- Job: last gear and output shaft of a servo, 5.9 N m peak, 180 degrees of travel.
- Datum: underside of the lower bearing, on the axis, z up.
- Pinion: 12 teeth, module 0.4, shift +0.5, at 11.2 mm, z 2.2 to 7.3. Ratio about 3.6. The wheel above it passes 3.34 mm from this axis, from z 7.3 to 9.3.
- Bearings 6 x 10 x 2.5: the lower at z 0, on a fixed post that ends at z 2.4; the upper at z 10.0, fitted by hand, with a 1 mm cord O-ring on top.
- Magnet carrier from below: stem 3.02 x 3 mm, shoulder at z 2.8.
- Stop: dowel 2.5 x 6 at radius 6.5, reaching z 9.2, 908 N.
- Horn: standard 25-tooth spline, 5.9 mm, M3 screw; tip at z 18.5.
- Room round the teeth: 18.6 mm bore.
- 5,000 a year.

Gear and shaft are one piece of 16MnCr5, so no joint has to carry 5.9 N m. It is turned and hobbed, and the spline is milled.

- 43 teeth of module 0.4 give the ratio. The tips are 18.0 mm across and the face is 5 mm. The skirt below is 15.9 mm, under the tooth root, so the hob runs out over it.
- The lower bearing's outer ring is pressed into a recess in the gear, which saves height. A 0.3 mm relief keeps the inner ring free.
- The neck is 6.3 mm across. It clears the passing wheel by 0.19 and forms a shoulder for the upper bearing, whose seat is 5.994 for a hand fit.
- The dowel's hole leaves 0.35 mm under the teeth. It lies opposite the pinion at mid travel, where no tooth meshes, and that side stays uncased and tough.
- At the spline root, round the M3 thread, torsion is 5,900 / 26.2 = 225 MPa.

The model, in FreeCAD:

```python
"""Output gear."""

import math
import FreeCAD as App
import Part
from FreeCAD import Vector


class Gear:
    def __init__(self, module, teeth, shift, backlash=0.01):
        self.module = module
        self.teeth = teeth
        self.shift = shift
        self.backlash = backlash  # taken off each tooth

    @property
    def tip_d(self):
        return self.module * (self.teeth + 2 + 2 * self.shift)

    @property
    def root_d(self):
        return self.module * (self.teeth - 2.5 + 2 * self.shift)


OUTPUT_WHEEL = Gear(0.4, 43, 0)
PRESSURE_ANGLE = 20
EDGE = 0.1  # broken edges
CHAMFER, LEAD_IN = 0.2, 0.3
PIN_PRESS = 0.01
OUTPUT_Z = 26.8
SKIRT_D, SKIRT_H = 15.9, 1.4
OUTPUT_FACE = 5
NECK_D, NECK_H, NECK_FILLET = 6.3, 3.6, 0.4
SEAT_H = 3.6  # for the upper bearing and the O-ring
SPLINE_TEETH, SPLINE_D, SPLINE_ROOT_D = 25, 5.9, 5.3  # standard 25T servo spline, with gaps of 90 degrees
SPLINE_L, SPLINE_RUN_OUT, SPLINE_EDGE, SPLINE_TOP = 3.9, 0.8, 0.45, 45.3
M3 = 3
M3_DRILL = 2.5
HORN_THREAD, HORN_DRILLED = 6.5, 8.5
STOP_D, STOP_H = 2.5, 2.8
STOP_R = 6.5  # at 6.75 its hole would leave a skin of 0.1 under the teeth
STOP_L = 6  # a plain dowel
STOP_HOLE_L = STOP_L - STOP_H
OUTPUT_BEARING = (6, 10, 2.5)  # MR106, open: bore, outside, width
BEARING_PRESS, BEARING_SLIP = 0.008, 0.006  # only the lower outer ring is pressed (N7); the others slide on by hand (g5)
OUTPUT_SEAT_D, OUTPUT_RECESS_D = OUTPUT_BEARING[0] - BEARING_SLIP, OUTPUT_BEARING[1] - BEARING_PRESS
RELIEF, OUTPUT_RELIEF_D = 0.3, 8.4  # keeps the seat's floor off the inner ring
STEM_D = 3
STEM_HOLE_L = 3.8
OUTPUT_TOP = SKIRT_H + OUTPUT_FACE
ORIGIN, UP, DOWN = Vector(0, 0, 0), Vector(0, 0, 1), Vector(0, 0, -1)


def polar(radius, degrees):
    return Vector(radius * math.cos(math.radians(degrees)), radius * math.sin(math.radians(degrees)), 0)


def half_tooth(gear, radius):
    """Half the angle, in degrees, that an involute tooth fills at this radius."""
    alpha = math.radians(PRESSURE_ANGLE)
    pitch_r = gear.module * gear.teeth / 2
    thickness = gear.module * (math.pi / 2 + 2 * gear.shift * math.tan(alpha)) - gear.backlash
    here = math.acos(min(1, pitch_r * math.cos(alpha) / radius))
    return math.degrees(thickness / (2 * pitch_r) + math.tan(alpha) - alpha - math.tan(here) + here)


def around(shape, count):
    """Copies of the shape, evenly spaced about Z."""
    return [shape.rotated(ORIGIN, UP, 360 / count * k) for k in range(count)]


def tooth_gaps(gear, height):
    """The gaps that the hob cuts; one tooth stands on +X."""
    pitch = 360 / gear.teeth
    foot, top = gear.root_d / 2 + 0.2 * gear.module, gear.tip_d / 2 + 0.05 * gear.module
    radii = [foot + (top - foot) * k / 5 for k in range(6)]
    near = [polar(r, half_tooth(gear, r)) for r in radii]
    far = [polar(r, pitch - half_tooth(gear, r)) for r in radii]
    near_flank, far_flank = Part.BSplineCurve(), Part.BSplineCurve()
    near_flank.interpolate(near)
    far_flank.interpolate(far)
    outside = polar(top + gear.module, pitch / 2)
    wire = Part.Wire([
        near_flank.toShape(),
        Part.LineSegment(near[-1], outside).toShape(),
        Part.LineSegment(outside, far[-1]).toShape(),
        far_flank.toShape(),
        Part.Arc(far[0], polar(gear.root_d / 2, pitch / 2), near[0]).toShape(),
    ])
    gap = Part.Face(wire).extrude(Vector(0, 0, height))
    return around(gap, gear.teeth)


def spline_gap(top):
    """One vee gap on +X, from the spline's tip down to its run-out."""
    root, depth = SPLINE_ROOT_D / 2, (SPLINE_D - SPLINE_ROOT_D) / 2
    sections = []
    for z, bottom in ((0, root), (-SPLINE_L, root), (-SPLINE_L - SPLINE_RUN_OUT, root + depth + 0.02)):
        a = Vector(bottom, 0, top + z)
        b = Vector(bottom + 1.1 * depth, -1.1 * depth, top + z)
        c = Vector(bottom + 1.1 * depth, 1.1 * depth, top + z)
        sections.append(Part.makePolygon([a, b, c, a]))
    return Part.makeLoft(sections, True, True)


def countersunk_hole(radius, sink_radius, depth, position, direction):
    """A blind hole with a countersink of 90 degrees."""
    hole = Part.makeCylinder(radius, depth, position, direction)
    return hole.fuse(Part.makeCone(sink_radius, 0, sink_radius, position, direction))


width, top = OUTPUT_BEARING[2], SPLINE_TOP - OUTPUT_Z
skirt_r, tip_r, neck_r = SKIRT_D / 2, OUTPUT_WHEEL.tip_d / 2, NECK_D / 2
seat_r, spline_r = OUTPUT_SEAT_D / 2, SPLINE_D / 2
neck_top = OUTPUT_TOP + NECK_H
seat_top = neck_top + SEAT_H

# Half section of the turned blank
lower = [Vector(x, 0, z) for x, z in (
    (0, 0),
    (skirt_r - CHAMFER, 0),
    (skirt_r, CHAMFER),
    (skirt_r, SKIRT_H),
    (tip_r, SKIRT_H),
    (tip_r, OUTPUT_TOP - LEAD_IN),
    (tip_r - LEAD_IN, OUTPUT_TOP),
    (neck_r + NECK_FILLET, OUTPUT_TOP),
)]
upper = [Vector(x, 0, z) for x, z in (
    (neck_r, OUTPUT_TOP + NECK_FILLET),
    (neck_r, neck_top),
    (seat_r, neck_top),
    (seat_r, seat_top),
    (spline_r, seat_top),
    (spline_r, top - SPLINE_EDGE),
    (spline_r - SPLINE_EDGE, top),
    (0, top),
    (0, 0),
)]
inset = NECK_FILLET * (1 - math.sqrt(0.5))
fillet = Part.Arc(lower[-1], Vector(neck_r + inset, 0, OUTPUT_TOP + inset), upper[0])
profile = Part.Wire([Part.makePolygon(lower), fillet.toShape(), Part.makePolygon(upper)])
gear = Part.Face(profile).revolve(ORIGIN, UP, 360)

gear = gear.cut(tooth_gaps(OUTPUT_WHEEL, OUTPUT_TOP))
gear = gear.cut(around(spline_gap(top), SPLINE_TEETH))

# From above: the horn's thread and the stop pin's hole
gear = gear.cut(countersunk_hole(M3 / 2, M3 / 2 + CHAMFER, HORN_THREAD, Vector(0, 0, top), DOWN))
gear = gear.cut(Part.makeCylinder(M3_DRILL / 2, HORN_DRILLED, Vector(0, 0, top), DOWN))
gear = gear.cut(countersunk_hole((STOP_D - PIN_PRESS) / 2, STOP_D / 2 + EDGE, STOP_HOLE_L,
                                 Vector(STOP_R, 0, OUTPUT_TOP), DOWN))

# From below: the seats of the lower bearing and the magnet carrier
gear = gear.cut(Part.makeCylinder(OUTPUT_RECESS_D / 2, width))
gear = gear.cut(Part.makeCone(OUTPUT_RECESS_D / 2 + LEAD_IN, OUTPUT_RECESS_D / 2, LEAD_IN))
gear = gear.cut(Part.makeCylinder(OUTPUT_RELIEF_D / 2, width + RELIEF))
gear = gear.cut(countersunk_hole(STEM_D / 2, STEM_D / 2 + CHAMFER, STEM_HOLE_L, Vector(0, 0, width + RELIEF), UP))

result = gear.removeSplitter()
Part.show(result)
```
